- Upper half of a toy robot's left forearm, the half that shows. With the lower half it traps the elbow's ball and the hand's peg.
- Datum: elbow ball's centre; x toward the hand, z up from the seam.
- Elbow: 7 mm ball; the upper arm leaves it as a cone of 34° half angle and swings 70° either way in the seam plane.
- Hand: a peg with a 4.2 mm neck and a 6.2 mm head, which bears on a collar between x = 10.9 and 12.4.
- Soft friction ring: 4 mm bore, 4 mm long, centred at x = 6.5. It is 6.5 mm across and presses on the hand's peg; its saddle, 6 mm wide, reaches back to x = 2.3 and presses on the elbow's ball.
- Lower half: one 8 mm screw from below at x = 6.5, head at z = -4.2; a 4.2 mm socket down to z = -3; two side keys, 6 mm long, that rise to z = 2.6.
- Pull on the arm: 90 N.
- 200,000 a year.

The pull decides this part. The ball leans on the lips of the elbow's slot, which is 4.4 mm high there, and pries each half off with 45 × tan 39° = 36 N. One screw 6.5 mm away has to hold that. The half levers on its heels, 5.15 mm beyond the screw, so the screw carries 36 × 11.65 / 5.15 = 81 N. Its last 1.6 mm is a point, which leaves 5.2 mm of full thread in the post: 81 / (π × 2 × 5.2) = 2.5 MPa of shear, which is little for ABS.

A 3.9 mm post carries the ring, enters the lower half's socket and takes in 6.8 mm of the screw, point included. A rib ties the post's root to the elbow and wrist walls. It is only 0.7 mm at its free edge, and its draft makes it 0.83 mm at the visible face. That is 60% of the wall, and above about 60% a rib sinks through: a 1 mm edge would grow to 1.13 mm, or 81%. The post's root is thicker still: 4.9 mm round a 1.5 mm hole leaves 1.7 mm, over 120% of the wall. The screw and the ring need a post of that size, so its sink mark can only be hidden: the visible face has a fine matt texture, and the first mouldings must show whether that is enough. A coarser one would scuff on the strap's edges, which have only 1° of draft. The designers of the lower half and of the right-hand piece are asked for the same texture, so that the arms match. Two heels on the wrist's collar end 0.05 mm from the lower half, so the halves can't rock open about the screw.

Walls are 1.4 mm of ABS, moulded in colour. Notches right through the sides take the keys. The raised strap and rivet are styling, and they make this a left-hand piece.

The model, in FreeCAD:

```python
"""Forearm top."""

import math
import FreeCAD as App
import Part
from FreeCAD import Vector

DRAFT = 1.5
WALL = 1.4
SEAM = 0.1  # each rim stands back by this, so that the spigots seat first and the screws load the joints
PLAY = 0.1
PILOT_D = 1.6
SPIGOT_H = 1
BALL_D = 7
MOUTH_BEVEL = 4
ARM_CONE = 34  # half angle of the upper arm's cone at the ball; its side meets the slot's end and stops the elbow
FOREARM_LENGTH = 13
FOREARM = [(0, -5), (2.4, -4.2), (4.9, -0.8), (7, 3.4), (7.7, 7.2), (7.6, 11.2)]  # radius, along
CUFF_R, CUFF_RECESS = 7.8, 0.6
ELBOW_BEND, ELBOW_SLOT = 70, 35  # the slot's half angle
STRAP = [(1.2, -2.6), (4.5, -1), (4.3, 2), (4.6, 6.8), (0.9, 6.8), (0.4, 1.2)]  # a plate that runs from the rivet down the outer side
STRAP_H, RIVET_X, RIVET_D = 0.5, 2.7, 3.2
KEY_X, KEY_L, KEY_H, KEY_FACE, KEY_T = 8, 6, 2.6, 7.5, 1.5  # the step in the forearm's seam
FOREARM_SCREW_X = 6.5
FOREARM_RIBS = (0.7, 2.4)  # in top and bottom: they keep the elbow's lips shut on the ball under a pull; the top's is thin, for it lies behind a face that shows
HEEL_Y, HEEL_D, HEEL_CLEAR = 4, 1.2, 0.05  # two heels on the top's collar keep the halves from rocking open about their screw
FOREARM_HOLLOW = [(2.1, 3.2), (3.3, 5.9), (10.7, 5.9)]  # half its plan, between the elbow's wall and the wrist's
WRIST_D = 4.2
WRIST_HEAD_D = 6.2
WRIST_COLLAR = 1.5
WRIST_HEAD_L = 1.4
RING_L = 4
RING_POST_D = 4
DRUM_R = 6.1
X, Y, Z = Vector(1, 0, 0), Vector(0, 1, 0), Vector(0, 0, 1)
SIDES = (1, -1)


def tan(degrees):
    return math.tan(math.radians(degrees))


def polar(radius, degrees):
    return radius * math.cos(math.radians(degrees)), radius * math.sin(math.radians(degrees))


def pin(at, d, length, flare=-DRAFT):
    """A drafted upright pin or hole, d across where it starts."""
    return Part.makeCone(d / 2, d / 2 + length * tan(flare), length, Vector(*at), Z)


def rounded_rectangle(at, width, height, r):
    x, y = width / 2 - r, height / 2 - r
    centres = [(x, y), (-x, y), (-x, -y), (x, -y)]
    arcs = [Part.makeCircle(r, at + Vector(cx, cy, 0), Z, 90 * i, 90 * i + 90) for i, (cx, cy) in enumerate(centres)]
    edges = []
    for arc, following in zip(arcs, arcs[1:] + arcs[:1]):
        edges += [arc, Part.makeLine(arc.Vertexes[-1].Point, following.Vertexes[0].Point)]
    return Part.Wire(edges)


def bar(at, width, height, length, r=0.4, flare=-DRAFT):
    """A drafted upright bar or pocket with round corners, width by height where it starts."""
    start, grow = Vector(*at), 2 * length * tan(flare)
    return Part.makeLoft([
        rounded_rectangle(start, width, height, r),
        rounded_rectangle(start + Z * length, width + grow, height + grow, r),
    ], True, True)


def inset(corners, distance, z):
    """A counterclockwise outline drawn in by a distance, with an arc round each corner that points inwards."""
    points = [Vector(x, y, z) for x, y in corners]
    stops = []
    for i, corner in enumerate(points):
        before = (corner - points[i - 1]).normalize()
        after = (points[(i + 1) % len(points)] - corner).normalize()
        m, n = Z.cross(before), Z.cross(after)
        if before.cross(after).z > 0:
            stops.append([corner + (m + n) * (distance / (1 + m.dot(n)))])
        else:
            middle = (m + n).normalize()
            stops.append([corner + m * distance, corner + middle * distance, corner + n * distance])
    edges = []
    for stop, following in zip(stops, stops[1:] + stops[:1]):
        if len(stop) == 3:
            edges.append(Part.Arc(*stop).toShape())
        edges.append(Part.makeLine(stop[-1], following[0]))
    return Part.Wire(edges)


def prism(corners, top, taper):
    """A prism from z = 0 up, drafted from its full plan at z = -1."""
    return Part.makeLoft([inset(corners, (z + 1) * tan(taper), z) for z in (0, top)], True, True)


def turned(points, axis):
    """A body of revolution through the corners of its half section."""
    return Part.Face(Part.makePolygon(points + points[:1])).revolve(Vector(0, 0, 0), axis, 360)


def mouth_wall(half_angle, far):
    """One wall of the opening in which a stem swings, along the opening and across it. Its edge is bevelled, so that the stop lies further out."""
    return [polar(2, half_angle + MOUTH_BEVEL), polar(BALL_D / 2, half_angle + MOUTH_BEVEL), polar(BALL_D / 2 + 0.5, half_angle), polar(far, half_angle)]


def forearm_body(grow=0.0):
    points = [Vector(x - grow * (x < 0), 0, -(r + grow * (r > 0))) for r, x in FOREARM]
    side = Part.BSplineCurve()
    side.interpolate(points)
    rim_end = Vector(FOREARM_LENGTH, 0, -(CUFF_R - 1 + grow))
    rim = Part.Arc(points[-1], Vector(FOREARM_LENGTH - 1, 0, -(CUFF_R + grow)), rim_end)
    tip = Vector(FOREARM_LENGTH + 0.2, 0, 0)
    profile = Part.Wire([side.toShape(), rim.toShape(), Part.makeLine(rim_end, tip), Part.makeLine(tip, points[0])])
    return Part.Face(profile).revolve(Vector(0, 0, 0), X, 360)


def forearm_skin():
    """The outside of the left arm's top."""
    strap = forearm_body(STRAP_H).common(prism(STRAP, 9, 1))
    rivet = Part.makeSphere(RIVET_D / 2)
    rivet.Placement = App.Placement(Vector(RIVET_X, 0, FOREARM[3][0] - 0.9), App.Rotation(Y, 90))
    return forearm_body().fuse(strap).fuse(rivet)


def elbow_slot():
    """The slot round the back of the forearm, in which the upper arm swings; its ends are the elbow's stops."""
    end = [(-x, y) for x, y in mouth_wall(ELBOW_BEND + ARM_CONE + 1, 15)]
    cheek = mouth_wall(ELBOW_SLOT, 14)
    plan = [*end, (-14, end[-1][1])]
    plan += [(x, -y) for x, y in plan[::-1]]
    corners = [Vector(x + 10 * tan(1), y, -10) for x, y in plan]
    slot = Part.Face(Part.makePolygon(corners + corners[:1])).extrude(Vector(-20 * tan(1), 0, 20))
    ring = turned([Vector(r, 0, z) for r, z in cheek + [(r, -z) for r, z in cheek[::-1]]], Z)
    return slot.common(ring)


def forearm_room():
    cuff = FOREARM_LENGTH - CUFF_RECESS
    collar, head, neck = cuff - WRIST_COLLAR, WRIST_HEAD_D / 2 + PLAY, WRIST_D / 2 + PLAY
    wrist = [(0, collar - WRIST_HEAD_L - 0.3), (head, collar - WRIST_HEAD_L - 0.2), (head, collar - 0.03), (neck, collar), (neck, cuff), (DRUM_R + 0.2, cuff + 0.1), (DRUM_R + 0.3, cuff + 2), (0, cuff + 2)]
    post, floor = Vector(FOREARM_SCREW_X, 0, -RING_L / 2 - SPIGOT_H), RING_L / 2 + PLAY
    ball = Part.makeSphere((BALL_D + PLAY) / 2)
    ball.rotate(Vector(0, 0, 0), Z, 40)

    room = forearm_body(-WALL)
    room = room.common(prism([(x, -y) for x, y in FOREARM_HOLLOW] + FOREARM_HOLLOW[::-1], 8, 1))
    room = room.cut(pin((FOREARM_SCREW_X, 0, floor), RING_POST_D + 0.8, 6, 1))  # the ring lies under this
    room = room.cut(bar((FOREARM_SCREW_X, 0, floor + 0.3), 12, FOREARM_RIBS[0], 6, r=0.3, flare=1))  # ties the post to both walls
    room = room.fuse(elbow_slot())
    room = room.fuse(ball)
    room = room.fuse(Part.makeBox(300, 300, 150, Vector(-150, -150, SEAM - 150)))
    room = room.fuse(turned([Vector(x, 0, -r) for r, x in wrist], X))
    room = room.cut(pin(post, RING_POST_D - PLAY, RING_L + 2 * SPIGOT_H, 0.7))
    room = room.fuse(pin(post, PILOT_D + 0.05, FOREARM[4][0] - WALL - post.z - 0.2, -0.5))
    for s in SIDES:
        room = room.fuse(bar((KEY_X, s * (KEY_FACE - KEY_T / 2), -1), KEY_L + 2 * PLAY, KEY_T + 2 * WALL, KEY_H + 1 + 2 * PLAY, r=0.2, flare=-3))
    for s in SIDES:
        room = room.cut(pin((collar + WRIST_COLLAR / 2, s * HEEL_Y, HEEL_CLEAR - SEAM), HEEL_D, 1, DRAFT))
    return room


skin = forearm_skin()  # moulded with a fine matt texture, to hide the post's sink mark
room = forearm_room()

result = skin.cut(room).removeSplitter()
Part.show(result)
```
